The stator stack of a four-pole servo motor is also the middle of its housing. This is the sheet that it is built from.

- Stack 42 long; 252,000 sheets a year.
- Rotor 78.8 across its band, 2,000 rpm, about 0.4 T in the gap.
- Twelve coils of 80 turns of 0.9 wire. Each coil side has a slot to itself, with a 0.25 film lining, and is drawn in through the slot's mouth.
- Brackets at both ends are 130 across flats 80 wide.
- Heads of M8 screws, 13 across, pass the corners on a 145 circle.
- Four M5 bolts run through at (-57.5, 32.5) from the axis and each quarter turn.
- Eight steel bars, 8 x 3, lie flush in the sides, 24.5 either side of the middle of each flat.
- The edges are exposed to coolant and get painted.

A quarter of a million sheets a year pays for a progressive die. The sheet is 0.5 M400-50A, 84 to a stack, which suits the 67 Hz of four poles at 2,000 rpm.

- Twelve coils with a slot for each side make 24 slots.
- The bore of 80 leaves 0.6 of air round the rotor.
- The teeth are parallel, 3.2 wide, and carry about 0.4 x 10.5 / 3.2 = 1.3 T. The slots widen outward to a round bottom. Each has about 120 mm² for 51 mm² of copper.
- The mouth is 2.6 wide, enough for 0.9 wire.
- Slots end at radius 55.5 and the corner flutes lie at 65, 1 inside the screw heads. The yoke of 9.5 carries 0.84 T.
- The bar grooves cut only the flats, outside radius 65, so they take nothing from that yoke. The bolt holes of 5.5 leave 7.8.

CAD program (CadQuery, mm):

```python
"""Lamination."""

from math import cos, hypot, pi, radians, sin, tan
import cadquery as cq

FRAME = 130
HALF = FRAME / 2
FLAT_W, RIB_R, FLUTE_R = 80, 6, 5       # width across the ribs of a side, their radius, radius beside a flute's floor
TIE_AT = (-57.5, 32.5)
TIE_HOLE = 5.5
QUARTERS = (0, 90, 180, 270)
SHEET_T = 0.5
BORE_D, SLOTS, TOOTH_W = 80, 24, 3.2
SLOT_MOUTH, SLOT_TOP, SLOT_BOTTOM, TIP_R = 2.6, 41.3, 55.5, 0.3
SEAM_AT = 24.5
SEAM_W = 8
SEAM_DEPTH = 3
SEAM_PLAY = 0.05


def polar(r, angle):
    return r * cos(radians(angle)), r * sin(radians(angle))


def turned(point, angle):
    c, s = polar(1, angle)
    return point[0] * c - point[1] * s, point[0] * s + point[1] * c


def from_axis(edge):
    center = edge.Center()
    return hypot(center.x, center.y)


TIE_HOLES = [turned(TIE_AT, a) for a in QUARTERS]

# A round yoke with a flat between two ribs on each side; the flutes between them clear the mounting screws.
frame = (
    cq.Workplane("XY")
    .rect(FRAME, FLAT_W)
    .extrude(SHEET_T)
    .union(cq.Workplane("XY").rect(FLAT_W, FRAME).extrude(SHEET_T))
    .union(cq.Workplane("XY").circle(HALF - 0.01).extrude(SHEET_T))
)
frame = frame.edges("|Z").filter(lambda e: from_axis(e) > HALF + 5).fillet(RIB_R)
frame = frame.edges("|Z").filter(lambda e: from_axis(e) < HALF + 1).fillet(FLUTE_R)


SLOT_LEAN = pi / SLOTS   # the teeth are parallel, so a slot widens toward its round bottom
SLOT_R = SLOT_BOTTOM - (SLOT_BOTTOM + TOOTH_W / 2) / (1 + sin(SLOT_LEAN))


def slot_half(u):
    """Half the width of a slot at u from the axis."""
    return u * tan(SLOT_LEAN) - TOOTH_W / 2 / cos(SLOT_LEAN)


u = SLOT_BOTTOM - SLOT_R - SLOT_R * sin(SLOT_LEAN)
slot = (
    cq.Workplane("XY")
    .moveTo(u, slot_half(u))
    .lineTo(SLOT_TOP, slot_half(SLOT_TOP))
    .lineTo(SLOT_TOP, -slot_half(SLOT_TOP))
    .lineTo(u, -slot_half(u))
    .threePointArc((SLOT_BOTTOM, 0), (u, slot_half(u)))
    .close()
    .extrude(SHEET_T)
    .union(cq.Workplane("XY").center(SLOT_TOP, 0).rect(5, SLOT_MOUTH).extrude(SHEET_T))
    .edges("|Z")
    .filter(lambda e: abs(e.Center().x - SLOT_TOP) < 0.01)
    .fillet(TIP_R)
)
slots = (
    cq.Workplane("XY")
    .polarArray(0, 180 / SLOTS, 360, SLOTS)
    .eachpoint(lambda loc: slot.val().moved(loc))
)

# eight grooves for the seam bars
seams = (
    cq.Workplane("XY")
    .rarray(FRAME, 2 * SEAM_AT, 2, 2)
    .rect(2 * SEAM_DEPTH, SEAM_W + 2 * SEAM_PLAY)
    .extrude(SHEET_T)
    .edges("|Z")
    .fillet(1)
)

result = (
    frame
    .cut(seams)
    .cut(seams.rotate((0, 0, 0), (0, 0, 1), 90))
    .faces(">Z")
    .workplane(origin=(0, 0, 0))
    .hole(BORE_D)
    .faces(">Z")
    .workplane(origin=(0, 0, 0))
    .pushPoints(TIE_HOLES)
    .hole(TIE_HOLE)
    .cut(slots)
)
```
